In a tool cabinet, a wall on the right of the drawer bay carries one side of every drawer slide. Measured from the floor's upper face and the cabinet's front face, the slide rails sit at heights of 60.5, 185.5, 325.5, 487.5 and 609 mm, each held by three 4 mm rivets at depths of 82, 242 and 402 mm. The wall's bay side must stand 704.2 mm from the opposite wall, and the slides accept only 0.5 mm of error either way. It joins the floor, the back panel (inner face at 458.4 mm) and the side of the corner post, which reaches back to 32 mm; the bay ends 651 mm up. The cabinet's outer end closes the space behind the wall, so the joint with the post can be reached from the bay only. A loaded drawer, fully out, hangs 250 N on a rail, 413 mm ahead of its middle rivet. Yearly need: 2,000.

What matters most is the bay's width, so no bend may lie between this wall and what locates it. Tabs in the wall's own plane do the locating: two stand in slots of the floor, 30 and 430 mm from the front, and one enters the back near the top. The slots are 1.1 mm wide for the 0.8 mm sheet, so the play is 0.3 mm.

The flanges only hold. A foot 370 mm long and a flange up the back, each 25 mm wide and turned away from the bay, are welded to floor and back panel.

The front edge laps the post by 18 mm. Seven 6 mm holes there let the lap be plug welded from the bay side.

The material is stainless 430, laser cut and folded. At the rail, 250 N × 413 mm over rivets 320 mm apart gives 323 N, and with a third of the weight 406 N. On 0.8 x 4 mm that is a bearing stress of 127 MPa.

CAD program (OpenSCAD, mm):

```openscad
/* Inner wall, in its place in the cabinet. The origin is on the ground, in the middle of the cabinet's width and depth:
the floor's upper face is at z = 200, the cabinet's front face at y = -230, and the bay lies on the wall's -x side. */

$fn = 96;

T = 0.8;
FLOOR_T = 1.5;
PLATE_T = 2.5;
LAP = 25; // flanges that are spot welded
RELIEF = 1; // slit beside a flange, and how far it reaches past the bend
NOTCH = 2 * T + RELIEF;
GAP = 3; // round door and drawer fronts
SIDE = 606;
FRONT = -230;
BACK = 230;
CASTOR_H = 170;
SILL = 30;
UNIT = 81;
Z_FLOOR = CASTOR_H + SILL;
Z_RAIL = Z_FLOOR + 8 * UNIT + GAP;
POST = 38;
POST_DEEP = 32;
X_POST = SIDE - POST;
X_WALL = X_POST - T;
Y_BACK = BACK - 2 * T; // inner face of the back
Y_WALL = FRONT + 14; // front edge of the inner wall
Y_FOOT = 185; // ends of the walls' foot flanges
KEY = 14;
Y_KEYS = [-200, 200];
Z_KEY = Z_RAIL - KEY / 2;
PLUG_WELD = 6; // holes to weld through, where a lap is shut in behind
Z_PLUG_WELDS = [230:100:830];
DRAWERS = [1, 2, 2, 3]; // heights in units, from the top
Z_DRAWERS = [for (i = [0:len(DRAWERS) - 1]) Z_RAIL - UNIT * units_down_to(i)];
CABINET_HOLES = [37, 197, 357];
SLIDE_BACK = 45; // behind the front
SLIDE_PAIR = 125; // between the two slides of the deep drawer
RIVET_HOLE = 4.2;

function units_down_to(i) = i < 0 ? 0 : DRAWERS[i] + units_down_to(i - 1);

function front_height(units) = units * UNIT - GAP;

// The slides of one drawer side, above the lower edge of its front.
function slide_heights(units) =
    [for (dz = units == 3 ? [SLIDE_PAIR / 2, -SLIDE_PAIR / 2] : [0]) front_height(units) / 2 + dz];

SLIDE_ROWS = [for (i = [0:len(DRAWERS) - 1]) for (z = slide_heights(DRAWERS[i])) Z_DRAWERS[i] + z];

// Sheet folded square once, its outer corner on the origin and its legs along x and y.
module folded(width, height, length) {
    bend = 2 * T;
    step = 360 / $fn;
    linear_extrude(length)
        polygon([
            [width, 0],
            for (a = [270:-step:180]) [bend + bend * cos(a), bend + bend * sin(a)],
            [0, height],
            [T, height],
            for (a = [180:step:270]) [bend + (bend - T) * cos(a), bend + (bend - T) * sin(a)],
            [width, T]
        ]);
}

// Round cutters through the sheet that lies on x = 0.
module holes(diameter, places) {
    for (p = places)
        translate([0, p[0], p[1]])
            rotate([0, 90, 0])
                cylinder(d = diameter, h = 2 * PLATE_T, center = true);
}

// Tabs in the wall's own plane, along its top and behind the back.
module tabs() {
    translate([0, Y_WALL, Z_RAIL - 2 * KEY])
        cube([T, Y_BACK - NOTCH - Y_WALL, 2 * KEY]);
    translate([0, Y_BACK + T - KEY, Z_KEY - KEY / 2])
        cube([T, KEY, KEY]);
}

module keys() {
    for (y = Y_KEYS)
        translate([0, y - KEY / 2, Z_FLOOR - FLOOR_T])
            cube([T, KEY, 2 * FLOOR_T]);
}

module notch() {
    translate([0, 0, Z_FLOOR])
        cube([2 * PLATE_T, 2 * (Y_FOOT + RELIEF), 2 * NOTCH], center = true);
}

// A wall that carries slides, its face on x = 0. Tabs in its own plane set the width of the drawer bay, with no bend between.
module slide_wall() {
    z_top = Z_KEY - KEY;

    difference() {
        union() {
            difference() {
                union() {
                    translate([0, Y_BACK, z_top])
                        rotate([180, 0, 0])
                            folded(LAP, Y_BACK - Y_WALL, z_top - Z_FLOOR);
                    tabs();
                    keys();
                }
                notch();
            }
            translate([0, Y_FOOT, Z_FLOOR])
                rotate([90, 0, 0])
                    folded(LAP, Z_RAIL - Z_FLOOR, 2 * Y_FOOT);
        }
        holes(RIVET_HOLE, [for (z = SLIDE_ROWS) for (y = CABINET_HOLES) [FRONT + SLIDE_BACK + y, z]]);
    }
}

translate([X_WALL, 0, 0])
    difference() {
        slide_wall();
        holes(PLUG_WELD, [for (z = Z_PLUG_WELDS) [(Y_WALL + FRONT + POST_DEEP) / 2, z]]);
    }
```
